This is the foot that snaps a scored tile. It swings on a 6 mm shoulder screw in a fork 8.4 mm wide under the cutter's lever.

Datum is that pivot, z up. Two rubber pads, 18 x 30 x 3 mm, meet the tile at z −34, centred 28 mm either side of the score. While scoring, the foot lies parked against a flat on the lever, 6.5 mm from the pivot, where a 6 mm magnet sits 22 mm along.

It has to come off the magnet by itself as the lever is raised. Two 34 mm sleeves are there to push against: their axes run 49 mm either side of the score, level with the lever's own axis, which is 25 mm ahead of your pivot and 29 mm above it at lever level. The sleeves reach 25 mm ahead of that axis and 25 mm behind it. At lever level the parked foot points ahead, 13° below level; the lever rises to 56°.

Worst load 2,500 N, straight up. Dusty, damp; 20,000 a year.

The foot is a strut with two wings, die-cast in A380 and parted at its sole.

Each wing carries 1,250 N at 28 mm from the middle. A flat sole 4.5 mm thick would be too weak, so a 5 mm rib rises along the wings to the strut. The stress where the pad's pocket begins is then about 70 MPa. The sole is 90 x 22 mm, and the pads are glued into pockets 1.5 mm deep so that they can't creep sideways. Upright, the pockets' walls would drag on the die, so they have 1.5° of draft, opening toward the sole; at the floor the pads still have 0.06 mm of play a side. The pads are 18 mm long under a 34 mm strut, so the foot stays upright until the thrust exceeds 9 / 34 = 0.26 of the load.

The strut is 7 mm thick at the pivot, free in the fork. Aluminium doesn't hold to a magnet, so a 3 mm steel pin is let into its face 22 mm below the pivot.

Two horns on the wings, 38.5 mm from the middle, rise to z −20. They meet the sleeves as the lever goes up and strip the foot off.

The part in CadQuery (millimetres):

```python
"""Breaker."""

import math
import cadquery as cq

DRAFT = 1.5  # degrees, on die castings
MAGNET_R = 22
BREAKER_L, BREAKER_SPAN, SOLE_L, SOLE_T, SOLE_CORNER, WING_RIB, WING_RIB_TOP = 34, 90, 22, 4.5, 3, 5, -11
STALK_R = 6.5
STALK_W = 7
STRIKER_L = 10
STRIKER_HOLE = 3.05
BREAKER_HOLE = 6.1
SHOE_L, SHOE_W, SHOE_T, SHOE_CORNER, SHOE_Y, SHOE_SUNK, SHOE_PLAY = 18, 30, 3, 2, 28, 1.5, 0.1  # rubber pads, 80 Shore A, in pockets
TRIP_L, TRIP_W, TRIP_TOP = 4, 7, -20  # as the lever is raised to its stop, these horns meet the sleeves and strip the breaker off its magnet
SOLE_Z = SHOE_T - SHOE_SUNK - BREAKER_L


def oblong(length, width, radius):
    """A rectangle about the origin, with rounded corners."""
    return cq.Sketch().rect(length, width).vertices().fillet(radius)


def slope(depth, angle=DRAFT):
    return depth * math.tan(math.radians(angle))


def drill_point(d):
    return slope(d / 2, 31)


def breaker_casting():
    tip, height = BREAKER_SPAN / 2, -SOLE_Z
    sole_plane = cq.Workplane("XY", origin=(0, 0, SOLE_Z))

    # round about its pivot
    foot, top = STALK_R + slope(height), STALK_R - slope(STALK_R)
    stalk_outline = (
        cq.Sketch()
        .polygon([(-foot, SOLE_Z), (foot, SOLE_Z), (top, STALK_R), (-top, STALK_R), (-foot, SOLE_Z)])
        .vertices(">Y")
        .fillet(STALK_R - 0.1)
    )
    stalk = (
        cq.Workplane("XZ")
        .placeSketch(stalk_outline)
        .extrude(STALK_W, both=True)
        .intersect(
            sole_plane.rect(2 * SOLE_L, STALK_W + 2 * slope(height, DRAFT / 2))
            .extrude(height + STALK_R + 1, taper=DRAFT / 2)
        )
    )

    # the wings' rib
    wings = (
        cq.Workplane("YZ")
        .polyline([
            (tip, SOLE_Z), (tip, SOLE_Z + SOLE_T + 1), (STALK_W / 2, WING_RIB_TOP),
            (-STALK_W / 2, WING_RIB_TOP), (-tip, SOLE_Z + SOLE_T + 1), (-tip, SOLE_Z),
        ])
        .close()
        .extrude(SOLE_L, both=True)
    )
    rib = sole_plane.rect(WING_RIB, BREAKER_SPAN - 4).extrude(height, taper=DRAFT).intersect(wings)

    sole = sole_plane.placeSketch(oblong(SOLE_L, BREAKER_SPAN, SOLE_CORNER)).extrude(SOLE_T, taper=DRAFT)

    horns = (
        cq.Workplane("XY", origin=((TRIP_L - SOLE_L) / 2 + 0.3, 0, SOLE_Z))
        .rarray(1, BREAKER_SPAN - TRIP_W - 2 * SOLE_CORNER, 1, 2)
        .placeSketch(oblong(TRIP_L, TRIP_W, 1.5))
        .extrude(TRIP_TOP - SOLE_Z, taper=DRAFT)
        .faces(">Z")
        .edges()
        .fillet(1)
    )

    pockets = (
        sole_plane.rarray(1, 2 * SHOE_Y, 1, 2)
        .placeSketch(oblong(SHOE_L + 2 * SHOE_PLAY, SHOE_W + 2 * SHOE_PLAY, SHOE_CORNER))
        .extrude(SHOE_SUNK, taper=DRAFT)  # opening toward the sole
    )
    return rib.union(sole).union(stalk).union(horns).cut(pockets)


pivot_hole = cq.Workplane("XZ").circle(BREAKER_HOLE / 2).extrude(STALK_W, both=True)

# a steel pin for the magnet to hold
striker_hole = (
    cq.Workplane("XZ", origin=(-STALK_R, 0, -MAGNET_R))
    .polyline([
        (0, 0), (0, STRIKER_HOLE / 2), (STRIKER_L, STRIKER_HOLE / 2),
        (STRIKER_L + drill_point(STRIKER_HOLE), 0),
    ])
    .close()
    .revolve(360, (0, 0, 0), (1, 0, 0))
    .rotate((0, 0, 0), (0, 1, 0), DRAFT)
)

result = breaker_casting().cut(pivot_hole).cut(striker_hole)
```
